This is the left side of a plug-in breaker module's case. Axes: x from the joint, y rearward, z up from the guide underside.

- Right half: rebate 2.15 deep, 1.3 wide at x = 0; 4.1 holes at (y, z) = (6.5, 178), (96, 147.5), (80, 29) for 3.5 x 25 screws, heads at x = 15.5.
- Door: 5 mm pin at (-2, 15); its heel sweeps 23 radius, 16.3 to each side.
- Cabinet: guide slot reaches x = 32.5, 5 high; 4 mm lip passes beneath; shelf 4 thick at z = 129, from y = 90.
- Breaker: 35 mm rail foot at y = 55, z = 88; row 53.4 wide, nose 45 high.
- Circuit board: 1.6 thick, underside z = 140. Contact plate: 2.4 thick, front y = 121.2.
- Cord: 12.5 diameter, from (93, 178), rising 35°; clamp jaws 13 apart; 156 N pull shared with the right half.
- Release button: 18 x 2 tongue at y = -11.2, 3 mm travel down; spring foot at (-6.5, 185.5).
- Label: 80 x 94, centred (72, 65).
- Let out 7 W; flame-retardant; 20,000 a year.

The case must insulate, locate everything and come cheaply from one tool, so I mould it in PC-ABS V0, drawn along x. Vents, bosses, ribs and guide rail all follow that draw, so the mould needs no slide.

- Walls are 2.2 thick. The inner face at 27.3 leaves 0.6 beside the 53.4 device row.
- A lip 1 thick and 2 high enters the right half's rebate.
- Each 25 mm screw spends 15.5 in the right half, leaving 9.5 to form its thread in a 2.95 pilot here.
- The breaker's rail is moulded in: 35.3 high at the wall and 34.7 at the joint, because of draft.
- Slotted fins with funnel mouths guide the board and contact plate.
- The belly is 9 up, clear of the 4 mm lip.
- The notch for the cabinet's shelf is 6 high and, in this half, open right up to the joint. It runs in to y = 87.5, which leaves 2.5 before the shelf's edge at y = 90. Even a thin web across it at the joint, out to y = 118, would stop the module 28 short of home; the notch's own 2.2 walls close the case. The right half has such a web, 1.2 thick, and I ask its designer to leave it out before the tools are cut.
- Hollow lugs beside the cord take the clamp's pull.
- 46 vents of 4.5 sit high up, where warm air collects.
- The label lies in a 0.25 recess.

The part in build123d (millimetres):

```python
"""Left housing half."""

import math
from functools import cache
from build123d import *

HALF, HEIGHT, FRONT, REAR, FLOOR = 29.5, 206, -15, 126.5, 2.5
WALL, DRAFT, RIB_DRAFT, SHUT_OFF = 2.2, 1, 0.6, 3
INNER = HALF - WALL
LAP, LAP_WALL, LAP_PLAY = 2, 1, 0.15  # lapped seam
CHIN_Y, STEP_Z, LEDGE_Z, BAY_Y = -8.5, 8, 149.5, 3
BELLY = 9  # the underside between the skirts, which passes over the cabinet's lip
NOTCH_Y, NOTCH_Z, NOTCH_W = 87.5, 126.3, 6  # takes the edge of the cabinet's bay
RAIL_Y, RAIL_X, RAIL_TOP, RAIL_PAD = (-2, 87), 32, 4.5, 2  # runs in the cabinet's guide slots
EAR_X, EAR_Y, EAR_Z = 15.5, 1.5, 201.3  # the roof steps down under the door's ears
SCREWS = [(6.5, 178), (96, 147.5), (80, 29)]
WELL_D, WELL_DEPTH, BOSS_D = 8.5, 14, 7.5
PILOT_D, CLEAR_D, BORE_DRAFT = 2.95, 4.1, 0.5  # for 3.5 thread-forming screws
FIN_T, FIN_H, FUNNEL = 1.6, 12, (4, 2.7)  # guides of board and block; length and width of their lead-in
VENT_D, VENT_PITCH = 4.5, 6.2
LOW_VENTS = (50.8, 21.5), [(0, 4)] * 3 + [(0, 7)] * 4 + [(1, 7)]  # first hole; each row's columns, upward
HIGH_VENTS = (22, 166), [(0, n) for n in (9, 9, 9, 8, 6, 5)]
LABEL_AT, LABEL_SIZE, LABEL_R, LABEL_T = (72, 65), (80, 94), 2, 0.25
CORD_D, CORD_AT, CORD_RISE = 12.5, (93, 178), 35
CORD_FACE = Plane((0, *CORD_AT), (1, 0, 0), (0, math.cos(math.radians(CORD_RISE)), math.sin(math.radians(CORD_RISE))))
KEYWAY_W, KEYWAY_DEPTH = 6.5, 3
LUG_X, LUG_FROM, LUG_TO, LUG_H = 6.5, 9.5, 24.5, 14.5
CLAMP_SCREW = (16.5, 8.5)
LIGHT_X = 22
LIGHTS_Z = [167.5 + 7.2 * k for k in range(3)]
HINGE, SWING = (-2, 15), 80
PIN_L = 45
PIN_SEAT = 5.15
PIN_X = PIN_L / 2 + 0.1  # floors of its wells
POCKET_X, POCKET_Z, POCKET_R = 16.5, 34, 23.6  # the heel's pocket
STOP_FACE = [Vector(22.3, 5.7), Vector(17, 5.8)]  # on the heel's tail, from the hinge; it meets a lug in the pocket
BUTTON_Y = (-22.6, -8.2)
BUTTON_Z = 201
PRESS = 3
DECK_Y = (-12.2, -3.7)
DECK_Z = (197, EAR_Z - WALL)
HOOK_X = 21.5
SPRING_Y = -6.5
SPRING_Z = 185.5
SPRING_D = 5.5
TONGUE_HALF, TONGUE_T, GUIDE_Z = 9, 2, 157  # runs in slots of the spring's shelf and of a rib below
POLE = 17.8
DEVICE_Z = 88
NOSE_Y = -13
NOSE = 45
SEAT_Y = NOSE_Y + 68
SHOULDER_Y = NOSE_Y + 24
SEAT_W, SEAT_LIP, SEAT_TROUGH, SEAT_DEPTH = 35.3, 1.6, 27, 7.5  # at the side walls; draft leaves 34.7 x 1 at the seam
DRIVER_D = 7  # holes through which all four cage screws are tightened in the shut housing
CAGE_SCREWS = (35.5, -35.5)
POLES_X = (0, POLE)
BLOCK_Y = 121.2
FIELD_X = 24
FIELD_Z = (13.3, 123.2)
BOARD_Z = 140
BOARD_T = 1.6
BOARD_Y = (-12.2, 64)
BOARD_TOP = BOARD_Z + BOARD_T
PIPE_D = 2
BOARD_FINS_Y, BLOCK_FINS_Z = (3, 46), (30, 104)


def at_x(x):
    return Plane.YZ.offset(x)


def at_y(y):
    """Sketches are (x, z), and its normal points to the front."""
    return Plane.XZ.offset(-y)


def span(u0, u1, v0, v1, radius=0, mode=Mode.ADD):
    """A rectangle between bounds, in the open sketch."""
    with Locations(((u0 + u1) / 2, (v0 + v1) / 2)):
        RectangleRounded(u1 - u0, v1 - v0, radius, mode=mode) if radius else Rectangle(u1 - u0, v1 - v0, mode=mode)


def discs(plane, centres, d):
    with BuildSketch(plane) as sketch:
        with Locations(*centres):
            Circle(d / 2)
    return sketch.sketch


def on_slope(down, out):
    point = CORD_FACE.from_local_coords((0, down, out))
    return point.Y, point.Z


def lean(length, angle=DRAFT):
    return length * math.tan(math.radians(angle))


def side_outline(inset=0):
    """An inset outline follows the belly, not the skirt."""
    crest, foot = (on_slope((CORD_AT[1] - z) / math.cos(math.radians(CORD_RISE)), 0) for z in (HEIGHT, LEDGE_Z))
    keyway = [on_slope(s * KEYWAY_W / 2, out) for s, out in ((1, 0), (1, -KEYWAY_DEPTH), (-1, -KEYWAY_DEPTH), (-1, 0))]
    tail = (116, FLOOR)
    bottom = [(CHIN_Y, BELLY), (REAR, BELLY)] if inset else [(CHIN_Y, STEP_Z), (-3, FLOOR), tail, (118, STEP_Z), (REAR, STEP_Z)]
    with BuildSketch() as outline:
        Polygon(*bottom, (REAR, NOTCH_Z), (NOTCH_Y, NOTCH_Z), (NOTCH_Y, NOTCH_Z + NOTCH_W), (118, NOTCH_Z + NOTCH_W), (REAR, 135),
                (REAR, LEDGE_Z), foot, *keyway, crest, (FRONT, HEIGHT),
                (FRONT, DEVICE_Z + 26), (BAY_Y, DEVICE_Z + 25), (BAY_Y, DEVICE_Z - 25), (CHIN_Y, DEVICE_Z - 25.6), align=None)
        for corner, radius in ((crest, 7), (foot, 5)):
            fillet(outline.vertices().sort_by_distance(corner)[0], radius)
        offset(amount=-inset) if inset else fillet(outline.vertices().sort_by_distance(tail)[0], 6)
    return outline.sketch


def under_belly():
    with BuildPart() as room:
        with BuildSketch(at_y(REAR + 2)):
            Polygon((0, -1 - lean(INNER, SHUT_OFF)), (INNER, -1), (INNER, BELLY - lean(INNER, RIB_DRAFT)), (0, BELLY), align=None)
        extrude(amount=REAR + 2 - FRONT)
    return room.part


def lug_outlines(inset=0):
    with BuildSketch(Plane((0, *CORD_AT), CORD_FACE.z_dir, (1, 0, 0))) as lugs:
        span(0.1 if inset else -1, LUG_H - inset, LUG_FROM + inset, LUG_TO - inset, 1)
        if inset:  # boss round the screw
            span(CLAMP_SCREW[1] - 3.6, LUG_H + 3, CLAMP_SCREW[0] - 3.6, CLAMP_SCREW[0] + 3.6, 3.5, mode=Mode.SUBTRACT)
        mirror(about=Plane.XZ)
    return lugs.sketch


def ear_step(grow=0):
    with BuildPart() as step:
        with BuildSketch(at_x(HALF)):
            span(FRONT - 5, EAR_Y + grow, EAR_Z - grow, HEIGHT + 5)
        extrude(amount=EAR_X - grow - HALF, taper=DRAFT)
    return step.part


def rail_wedge(x):
    """From x to the seam; the guide rail's ends lean with it, where core shuts on cavity."""
    with BuildPart() as wedge:
        with BuildSketch(at_x(x)):
            grow = lean(RAIL_X - x, SHUT_OFF)
            span(RAIL_Y[0] - grow, RAIL_Y[1] + grow, 0, RAIL_TOP)
        extrude(amount=-x, taper=-SHUT_OFF)
    return wedge.part


@cache
def housing_outside(right):
    """What a half shows, as a solid on +x."""
    (y0, z0), rows = LOW_VENTS if right else HIGH_VENTS
    with BuildPart() as rail:
        with BuildSketch(at_y(REAR)):
            Polygon((INNER, RAIL_PAD + 0.05), (HALF, RAIL_PAD), (HALF, 0), (RAIL_X, 0), (RAIL_X, RAIL_TOP), (INNER, RAIL_TOP), align=None)
        extrude(amount=REAR - FRONT)
        add(rail_wedge(RAIL_X), mode=Mode.INTERSECT)
    with BuildPart() as half:
        extrude(Plane.YZ * side_outline(), HALF, dir=(1, 0, 0), taper=DRAFT)
        chamfer(half.faces().sort_by(Axis.X)[-1].edges(), 0.4)
        add([ear_step(), under_belly()], mode=Mode.SUBTRACT)
        extrude(lug_outlines(), LUG_X, dir=(1, 0, 0), taper=DRAFT)
        add(rail.part)
        extrude(discs(at_x(HALF), SCREWS, WELL_D), -WELL_DEPTH, taper=DRAFT, mode=Mode.SUBTRACT)
        extrude(discs(at_x(HALF), [HINGE], WELL_D), PIN_X - HALF, taper=DRAFT, mode=Mode.SUBTRACT)
        vents = [(y0 + k * VENT_PITCH, z0 + j * VENT_PITCH) for j, row in enumerate(rows) for k in range(*row)]
        extrude(discs(at_x(HALF), vents, VENT_D), -WALL, mode=Mode.SUBTRACT)
        if not right:
            with BuildSketch(at_x(HALF)), Locations(LABEL_AT):
                RectangleRounded(LABEL_SIZE[0] + 1, LABEL_SIZE[1] + 1, LABEL_R + 0.5)
            extrude(amount=-LABEL_T, mode=Mode.SUBTRACT)
    return half.part


def guide_fins():
    """Slotted fins hold board and block upright in one half, and funnel them into the other."""
    (length, flare), tip = FUNNEL, INNER - FIN_H - 0.1
    with BuildPart() as fins:
        with BuildSketch(at_x(INNER)):
            with Locations(*[(y, BOARD_Z + BOARD_T / 2) for y in BOARD_FINS_Y]):
                Rectangle(FIN_T, 10)
            with Locations(*[(BLOCK_Y - 2, z) for z in BLOCK_FINS_Z]):
                Rectangle(4.4, FIN_T)
        extrude(amount=-FIN_H, taper=RIB_DRAFT)
        for plane, low, high in ((Plane.XZ, BOARD_Z, BOARD_TOP + 0.2), (Plane.XY, BLOCK_Y - 0.1, REAR)):
            with BuildSketch(plane):
                Polygon((INNER, low), (INNER, high), (tip + length, high + 0.08), (tip, high + flare), (tip, low - flare), (tip + length, low - 0.08), align=None)
            extrude(amount=HEIGHT, both=True, mode=Mode.SUBTRACT)
    return fins.part


@cache
def housing_room():
    """The inside of a half, less the bosses and ribs that stand on its side wall."""
    lug = [Vector(HINGE) + Vector(r, STOP_FACE[0].Y - 0.1 + lean(STOP_FACE[0].X - r)).rotate(Axis.Z, SWING) for r in (17, POCKET_R + 1)]
    with BuildPart() as room:
        extrude(Plane.YZ * side_outline(WALL), INNER, dir=(1, 0, 0), taper=DRAFT)
        add(ear_step(WALL), mode=Mode.SUBTRACT)
        for centres, floor, d, end in ((SCREWS, HALF - WELL_DEPTH, BOSS_D, 0), ([HINGE], PIN_X, 10, POCKET_X)):
            extrude(discs(at_x(INNER), centres, WELL_D + 4), floor - WALL - INNER, taper=DRAFT, mode=Mode.SUBTRACT)
            extrude(discs(at_x(floor), centres, d), end - floor, taper=RIB_DRAFT, mode=Mode.SUBTRACT)
        with BuildSketch(at_x(INNER)):  # ribs that reach the seam
            with Locations(HINGE):  # heel pocket
                for r, mode in ((POCKET_R + 2.8, Mode.ADD), (POCKET_R, Mode.SUBTRACT)):
                    RegularPolygon(r, 8, major_radius=False, rotation=22.5, mode=mode)
            span(-40, CHIN_Y, -20, 50, mode=Mode.SUBTRACT)
            span(-40, 40, -20, FLOOR, mode=Mode.SUBTRACT)
            Polygon(*lug, *[(CHIN_Y, p.Y) for p in lug[::-1]], align=None)
            with Locations(*[on_slope(s * CLAMP_SCREW[0], -5) for s in (1, -1)]):  # gussets under the lugs
                Rectangle(9, 2, rotation=CORD_RISE)
            span(FRONT, SPRING_Y + 4.4, SPRING_Z - 1.6, SPRING_Z + 1.2)  # spring shelf
            span(FRONT, DECK_Y[0] + TONGUE_T + 1.2, GUIDE_Z - 1, GUIDE_Z + 1)  # the tongue's lower guide
            with Locations((0, DEVICE_Z)), GridLocations(0, NOSE + 3.6, 1, 2):  # ribs on the breaker's shoulders
                span(BAY_Y + 1, SHOULDER_Y - 0.05, -0.9, 0.9)
            span(SEAT_Y, SEAT_Y + SEAT_LIP, DEVICE_Z - SEAT_W / 2, DEVICE_Z + SEAT_W / 2)  # breaker seat
            span(SEAT_Y, SEAT_Y + SEAT_DEPTH, DEVICE_Z - SEAT_TROUGH / 2, DEVICE_Z + SEAT_TROUGH / 2)
            span(SEAT_Y - 1, SEAT_Y + SEAT_DEPTH - 2, DEVICE_Z - SEAT_TROUGH / 2 + 2, DEVICE_Z + SEAT_TROUGH / 2 - 2, mode=Mode.SUBTRACT)
        extrude(amount=-INNER, taper=RIB_DRAFT, mode=Mode.SUBTRACT)
        with BuildSketch(at_x(INNER)):  # stops of the block and the board
            span(BLOCK_Y - 1.9, BLOCK_Y - 0.1, 16, 118)
            span(BOARD_Y[1] + 0.4, BOARD_Y[1] + 1.9, BOARD_Z - 1.5, BOARD_TOP + 1.5)
        extrude(amount=-3, mode=Mode.SUBTRACT)
        add(guide_fins(), mode=Mode.SUBTRACT)
    return room.part


def tongue_slot(z):
    """How far along x, and the bounds, of the slot for the button's drafted tongue at that height."""
    thinner = lean(DECK_Z[0] - z, BORE_DRAFT)
    return TONGUE_HALF - thinner + 0.15, (DECK_Y[0] + thinner - 0.1, DECK_Y[0] + TONGUE_T - thinner + 0.1, z - 3, z + 3)


def housing_half(right):
    r = DRIVER_D / 2
    with BuildPart() as half:
        add(housing_outside(right))
        add(housing_room(), mode=Mode.SUBTRACT)
        extrude(lug_outlines(WALL), LUG_X - WALL, dir=(1, 0, 0), taper=DRAFT, mode=Mode.SUBTRACT)
        with BuildSketch(Plane.YZ):  # rebate on the right, lip on the left
            add(side_outline(WALL - LAP_WALL - LAP_PLAY * right))
            add(side_outline(WALL + LAP_PLAY * right), mode=Mode.SUBTRACT)
        extrude(amount=LAP + LAP_PLAY, mode=Mode.SUBTRACT) if right else extrude(amount=-LAP)
        for x, bounds in ((INNER, (BAY_Y - 0.4, BAY_Y + 4, DEVICE_Z - NOSE / 2 - 0.2, DEVICE_Z + NOSE / 2 + 0.2)),  # breaker's nose
                          (FIELD_X, (REAR - WALL - 0.8, REAR + 1, *FIELD_Z)),  # contact block
                          (POCKET_X, (CHIN_Y - 1, HINGE[0], 0, POCKET_Z)), (POCKET_X, (CHIN_Y, HINGE[0] + POCKET_R, 0, HINGE[1])),  # heel
                          *[(r, (FRONT - 1, CHIN_Y + 3, DEVICE_Z + dz - r, DEVICE_Z + dz + r)) for dz in CAGE_SCREWS],  # driver, first pole
                          tongue_slot(SPRING_Z), tongue_slot(GUIDE_Z),
                          (HOOK_X + 0.5, (FRONT - 1, BUTTON_Y[1] + 0.2, BUTTON_Z - PRESS - 0.2, HEIGHT + 1))):  # button
            with BuildSketch(at_x(-LAP)):
                span(*bounds)
                offset(amount=lean(x + LAP, RIB_DRAFT), kind=Kind.INTERSECTION)
            extrude(amount=x + LAP, taper=RIB_DRAFT, mode=Mode.SUBTRACT)
        extrude(discs(CORD_FACE, [(0, 0)], CORD_D + 1.5), 7, both=True, mode=Mode.SUBTRACT)
        extrude(discs(Plane.XY.offset(SPRING_Z), [(0, SPRING_Y)], SPRING_D + 0.6), 2, mode=Mode.SUBTRACT)
        extrude(discs(Plane.YZ, SCREWS, CLEAR_D if right else PILOT_D), HALF, taper=BORE_DRAFT, mode=Mode.SUBTRACT)
        extrude(discs(Plane.YZ, [HINGE], PIN_SEAT), HALF, mode=Mode.SUBTRACT)
        extrude(discs(Plane.YZ, [on_slope(s * CLAMP_SCREW[0], CLAMP_SCREW[1]) for s in (1, -1)], CLEAR_D), LUG_X, mode=Mode.SUBTRACT)
        if right:
            add(front_bores(), mode=Mode.SUBTRACT)
    return half.part


def front_bores(reach=12):
    """For the light pipe, and for the driver at the second pole."""
    with BuildPart() as bores:
        extrude(discs(at_y(FRONT + WALL + 0.6), [(LIGHT_X, z) for z in LIGHTS_Z], PIPE_D + 0.2), reach)
        extrude(discs(at_y(CHIN_Y + 3), [(POLES_X[1], DEVICE_Z + dz) for dz in CAGE_SCREWS], DRIVER_D), reach)
    return bores.part


result = mirror(housing_half(False), Plane.YZ)
```
